Round the doorway of a robot's cabinet, the shut door stands 3 mm off a plastic ledge, and a cushion should close that gap against dust; it needn't hold water. From the floor and the centre line, the opening in the ledge is 252 mm wide, from 322 to 932 mm high, with R22 corners. Hinge notches break its left side from 406 to 470 and from 806 to 870. This piece runs the long way round, from the upper notch over the top, down the right and back to the lower notch. On the right, at 700 mm, it must leave free a striker's hole that begins 130 mm from the centre line. Beside that hole, from 692 to 708 mm, the ledge bulges 2 mm into the opening, in an R12 arc blended in with R5.5. A light latch holds the door, so this piece may push back with 30 N at most. We need 300 a year.

The limit of 30 N over more than a metre of seal decides everything. The run is about 1,230 mm long, so the band is kept to 3 mm wide, roughly 3,700 mm². Very soft open-cell foam that presses with no more than 7 kPa then pushes back with 26 N.

The foam is 3.5 mm thick, and the shut door squeezes it by 0.5 mm. That takes up small errors in the ledge and still keeps the pressure low.

It is cut flat in one piece from self-adhesive sheet, so the corners keep their shape and there is no joint to lift. The inner edge follows the opening. The outer edge lies 129 mm from the centre line, 1 mm short of the striker's hole. Beside that hole the band widens inward by up to 2 mm, where the ledge itself bulges into the doorway.

CAD program (CadQuery, mm):

```python
"""Long gasket."""

import cadquery as cq

LEDGE = -208
LEDGE_W = 18
DOOR_W = 288
DOOR_LOW = 304
DOOR_TOP = 950
DOOR_R = 40
GASKET_T = 3.5
GASKET_W = 3
HINGE_Z = (430, 830)
NOTCH_X = -152
NOTCH_H = 64
NOTCH_RISE = 8
LATCH_X = 136
LATCH_Z = 700


def facing(y):
    """A plane that looks ahead; its sketch has x and z."""
    return cq.Workplane("XZ", origin=(0, y, 0))


def rounded(width, low, top, radius, x=0):
    return (
        facing(LEDGE)
        .center(x, (low + top) / 2)
        .rect(width, top - low)
        .extrude(GASKET_T)
        .edges("|Y")
        .fillet(radius)
    )


def door_outline(grow=0):
    return rounded(DOOR_W + 2 * grow, DOOR_LOW - grow, DOOR_TOP + grow, DOOR_R + grow)


def doorway():
    """The opening in the surround's ledge, with notches for the hinges and a lobe round the striker."""
    lobe = facing(LEDGE).center(LATCH_X, LATCH_Z).circle(12).extrude(GASKET_T)
    lobe_corners = cq.selectors.BoxSelector(
        (LATCH_X - 12, LEDGE - GASKET_T, LATCH_Z - 12), (LATCH_X, LEDGE, LATCH_Z + 12)
    )
    opening = door_outline(-LEDGE_W).cut(lobe).edges("|Y").edges(lobe_corners).fillet(5.5)
    for z in HINGE_Z:
        middle = z + NOTCH_RISE
        opening = opening.union(
            rounded(40, middle - NOTCH_H / 2, middle + NOTCH_H / 2, 5.5, x=NOTCH_X + 20)
        )
    return opening


def round_doorway(outline, which):
    """A band of foam between the outline and the doorway. The hinges part it into a short (0) and a long (1) length."""
    lengths = outline.cut(doorway()).solids().vals()
    return cq.Workplane(obj=sorted(lengths, key=lambda s: s.Volume())[which])


which = 1

result = round_doorway(door_outline(GASKET_W - LEDGE_W), which)
```
